A teaching robot on two legs carries its battery pack high up, so that pupils can change the pack's height and see what it does to balance. This part holds the pack and also links the tops of the legs at the rear.

Datum: midway between the leg pivots.
- Legs turn by 15° each way on M3 screws 13 mm to the left and right. A 3 mm pin turns at the datum.
- The pack is 59 mm high and 79 g, stuck to the front with a 15 mm wide foam pad. Its centre is normally at 81.5 mm. It must move by at least 30 mm in all, and its height must be readable.
- A circuit-board mount has a tenon 6 × 6 mm, centred at 84.5 mm.
- A push of 5 N on the pack must not break it.
- Ceiling: 170 mm.
- 50 a year.

Making link and mast one piece removes a joint at the place where the bending is greatest. It is laser cut from 3 mm acrylic: a bar 34 × 8 mm with a 16 mm wide mast rising from it.

The width gives the 15 mm pad its full seat. It also settles the strength: with the pack at the mast's top, 5 N on its upper edge acts 123 mm above the bar, so the stress is 615 / (16 × 3² / 6) = 26 MPa, well below acrylic's 70 MPa or so. Fillets of 2 mm ease the corners at the root.

At 127 mm the mast ends 16 mm above the pack in its normal place. The rest of the travel is downwards. Twelve marks at 10 mm pitch, from 12 mm up, are engraved 0.3 mm deep in the rear face and show the height. The one at 82 mm is mostly lost in the mortise.

A 6.2 mm square mortise takes the tenon with room for cement. The three pivot holes are drilled to 3.1 mm.

CAD program (build123d, mm):

```python
"""Mast. The upper rear link and the mast in one piece, with the scale on its back."""

import math
from build123d import *

THIN, THICK = 3, 6
ENGRAVED = 0.3  # depth of the scale
PIVOT_HOLE = 3.1  # drilled: runs on an M3 screw or a 3 mm pin
MORTISE = THICK + 0.2  # square, for a cemented tenon as wide as it is thick
LEAD_IN = 0.3  # chamfer on the drilled holes
HORN_FACE = 17  # from the top of a foot to the lower end of its leg
LEG_PITCH = 26
PIVOT_HIGH = 47
LINK_L, LINK_H, LINK_R = 34, 8, 3
MAST_W, MAST_H, MAST_R = 16, 127, 2  # height above the upper pivots
TICK_FIRST, TICK_PITCH, TICK_COUNT, TICK = 12, 10, 12, (7, 0.5)  # scale for the cells' height
Z_BLOCK = 154.5
Z_FOOT = 2 * THIN
Z_EARS = Z_FOOT + HORN_FACE
Z_UPPER = Z_EARS + PIVOT_HIGH
Y_LEFT, Y_RIGHT = -LEG_PITCH / 2, LEG_PITCH / 2
END_PIVOTS = [(y, 0) for y in (Y_LEFT, Y_RIGHT)]
REAR_PIVOTS = [*END_PIVOTS, (0, 0)]  # the middle one is for the centre upright's pin
STANDING = (Align.CENTER, Align.MIN)


def tick_places():
    return [(0, TICK_FIRST + k * TICK_PITCH) for k in range(TICK_COUNT)]


with BuildPart() as mast:
    with BuildSketch() as outline:
        RectangleRounded(LINK_L, LINK_H, LINK_R)
        Rectangle(MAST_W, MAST_H, align=STANDING)
        fillet([v for v in outline.vertices() if math.isclose(abs(v.X), MAST_W / 2)], MAST_R)
        with Locations((0, Z_BLOCK - Z_UPPER)):  # for the board block
            Rectangle(MORTISE, MORTISE, mode=Mode.SUBTRACT)
    extrude(amount=THIN)
    with BuildSketch(Plane.XY.offset(THIN)):
        with Locations(*tick_places()):
            Rectangle(*TICK)
    extrude(amount=-ENGRAVED, mode=Mode.SUBTRACT)
    with Locations((0, 0, THIN)), Locations(*REAR_PIVOTS):
        CounterSinkHole(PIVOT_HOLE / 2, PIVOT_HOLE / 2 + LEAD_IN, THIN, 90)

result = mast.part
```
